- Hooks a model locomotive to N scale wagons when pushed together, and lets go when a ramp in the track lifts it.
- Datum: mouth of the frame's pocket x = 0, outward negative; middle y = 0; rail top z = 0; mm.
- Wagon hook, to be matched: sloped nose 1.5 long, from z 2.9 to 5.2, tip at z 4.2 and 6.6 ahead of its own pocket, throat 2.6 behind the nose. Its arm lies 1.6 to 2.6 to the right of the middle, looking outward from its own pocket. The hooks must not slide apart sideways in curves.
- Pocket: neck 2.3 wide to x 1; behind it a chamber 4 wide to x 3.1; roof at z 5.8. A ledge at z 3.2 lies under the neck, back to x 0.85.
- Return spring: 1.8 outside diameter, along x at z 4.7, pushing outward from x 5; fitted length 3.2.
- The track ramp needs something to lift, no lower than z 0.5.
- Pull: 2 N, possibly at one edge of the hook.
- Quantity: 20,000 a year.

The coupler lifts, swings and slides on its mate thousands of times without grease, which suits moulded acetal.

A flat T-shaped tail, 3.8 mm wide, bears on the chamber's front wall. It takes the pull, and the spring pressing it flat against that wall brings the hook back level. A round lower edge lets the tail rock, and a small spigot centres the spring. The shank rests on the ledge and can lift about 26.5 degrees before it meets the roof. Clearing a 2.3 mm high hook takes about 22.

The nose slopes above and below its middle, so one hook rides over the other. A 0.4 mm lip behind it catches the other hook's lip in curves.

The arm beside the throat is 1 mm wide and 2 mm high. With 2 N at the nose's far edge, 3 mm away, it sees about 19 MPa, a third of acetal's yield. A pin reaches down to 1 mm above the rail for the ramp.

CAD program (CadQuery, mm):

```python
"""Coupler. About its hinge, which lies at x 1.4, z 3.2 from the brief's datum, with the hook toward -x. The spring presses the flat tail on the pocket's front wall, which holds it level."""

import cadquery as cq

SHANK_TOP = 4.9
HOOK_TOP = 5.2
NOSE_X, NOSE_L, THROAT, LIP = -8, 1.5, 2.6, 0.4
HINGE_Z = 3.2
SPRING_Z = 4.7

top, back, heel = HOOK_TOP - HINGE_Z, NOSE_X + NOSE_L, NOSE_X + NOSE_L + THROAT

# hinge and flat tail
coupler = (
    cq.Workplane("XZ")
    .moveTo(-0.4, 2.5)
    .lineTo(-0.4, 0)
    .threePointArc((0, -0.4), (0.4, 0))
    .lineTo(0.4, 2.5)
    .close()
    .extrude(1.9, both=True)
)

spring_boss = cq.Workplane("YZ", origin=(0, 0, SPRING_Z - HINGE_Z)).circle(0.5).extrude(0.85, taper=8)

shank = cq.Workplane("XY", origin=(-3, 0, 0)).box(3, 1.6, SHANK_TOP - HINGE_Z, centered=(False, True, False))

arm = (
    cq.Workplane("XY")
    .polyline([(-3, -0.8), (-3, 2.6), (NOSE_X + 0.4, 2.6), (NOSE_X + 0.4, 1.6), (heel, 1.6), (heel, -0.8)])
    .close()
    .extrude(top)
)

nose = (
    cq.Workplane("XZ", origin=(0, 1.6, 0))
    .polyline([(back, -0.3), (back, top), (back - 0.2, top), (NOSE_X, top / 2), (back - 0.2, -0.3)])
    .close()
    .extrude(2.5)
)

# catches the other hook's lip, so that they can't slide apart in a curve
lip = cq.Workplane("XY", origin=(back, -0.9, -0.3)).box(LIP, 0.5, top + 0.3, centered=False)

# horn, facing the other hook's arm
horn = (
    cq.Workplane("XZ", origin=(0, -0.8, 0))
    .polyline([(-3, -0.4), (-3, top), (-3.3, top), (heel - 0.2, 0), (heel - 0.2, -0.4)])
    .close()
    .extrude(1.6)
)

pin = cq.Workplane("YX", origin=(-3.5, 0, 0)).circle(0.4).extrude(2.2, taper=2)

result = (
    coupler.union(spring_boss)
    .union(shank)
    .union(arm)
    .union(nose)
    .union(lip)
    .union(horn)
    .union(pin)
)
```
